A shelf-carrying robot's two drive wheels overhang its main frame, their middle planes 292.5 mm either side of the centre line. A cross member has to carry the resulting bending between two pairs of upright cheeks, each 10 mm thick, which span 171 to 213 mm from the centre line on both sides. Each cheek has a notch in its lower edge, 10.4 mm wide and 60 mm high, that lets the member through. It stands on the 6 mm steel base plate, which openings narrow to less than 100 mm here. At worst one wheel bears 2.3 kN, and the frame's load enters midway between the cheeks of a pair, at 192 mm. Moving parts above come down to 68 mm over the base plate. The frame is welded steel, used indoors; 200 are needed a year.

The worst moment is 2,300 N x (292.5 - 192) mm = 231 N m. The base plate alone, 100 x 6 mm, has a section modulus of 600 mm³ and would see 385 MPa, past the 235 MPa yield of S235. So the member has to be tall rather than wide.

A flat bar on edge, 60 x 10 mm, has 6,000 mm³ and takes the whole moment at 39 MPa. Its 60 mm height leaves 8 mm under the moving parts.

It is 426 mm long, so its ends finish flush with the outer faces of the outer cheeks and all four cheeks can be welded to it. S235 matches the frame and welds without preheating. The piece is a plain length sawn from bright-drawn flat bar, with no holes or further machining. Drawn to h11, the bar is never over 60 x 10 mm and enters the cheeks' notches; hot-rolled bar can be 0.5 mm thicker and 1 mm taller, and might not.

The model, in CadQuery:

```python
"""Tie bar."""

import cadquery as cq

RAIL_X = 192
CHEEK_T = 10
FORK_GAP = 22
FORK_W = FORK_GAP + 2 * CHEEK_T
TIE_BAR = (10, 60)
UPRIGHT_X = RAIL_X + FORK_W / 2


def make_bar(length, thickness, height):
    """A flat bar that stands on edge, along x."""
    return cq.Workplane("XY").box(
        length, thickness, height, centered=(True, True, False)
    )


TIE_BAR_SIZE = (2 * UPRIGHT_X, *TIE_BAR)

result = make_bar(*TIE_BAR_SIZE)
```
